In a drone's body, two plates stand 30 mm apart, face to face. A panel-mounted battery socket hangs under the upper plate by two ears, each 6 mm thick with a round end 8 mm across, 32 mm apart. One of these parts stands under each ear and must keep the socket at its height even when the upper plate and its screws are taken off. An M3 × 8 screw comes up through the 2 mm lower plate, and an M3 × 16 comes down through the 2 mm upper plate and the ear. Allow 100 N, shared by the pair, when the battery is plugged in or pulled out. The shop needs 600 a year.

The length follows from the gap: 30 − 6 = 24 mm. I turn it from 6061-T6 bar at 5 mm diameter, which sits inside the ear's 8 mm end.

The lower screw reaches 6 mm in and the upper one 8 mm. Each end is threaded M3 for 10 mm, so neither screw bottoms, and 4 mm of plain 2.5 mm bore remains between the threads. The wall outside the thread has π/4 × (5² − 3²) = 12.6 mm², so 50 N gives 4 MPa. The ends have a 0.2 mm edge break to seat flat. With the upper plate and its screws off, the socket still rests on the posts, because they set its height.

The part in CadQuery (millimetres):

```python
"""Socket post."""

import cadquery as cq

M3 = 3
M3_CORE = 2.5
GAP = 30
POST_D, POST_THREAD, POST_EDGE = 5, 10, 0.2
PLUG_EAR = 6
SOCKET_POST_L = GAP - PLUG_EAR


def standoff(length):
    return (
        cq.Workplane("XY")
        .circle(POST_D / 2)
        .extrude(length)
        .edges("%CIRCLE")
        .chamfer(POST_EDGE)
        .faces(">Z")
        .workplane()
        .hole(M3_CORE)
        .faces(">Z")
        .workplane()
        .hole(M3, POST_THREAD)
        .faces("<Z")
        .workplane()
        .hole(M3, POST_THREAD)
    )


result = standoff(SOCKET_POST_L)
```
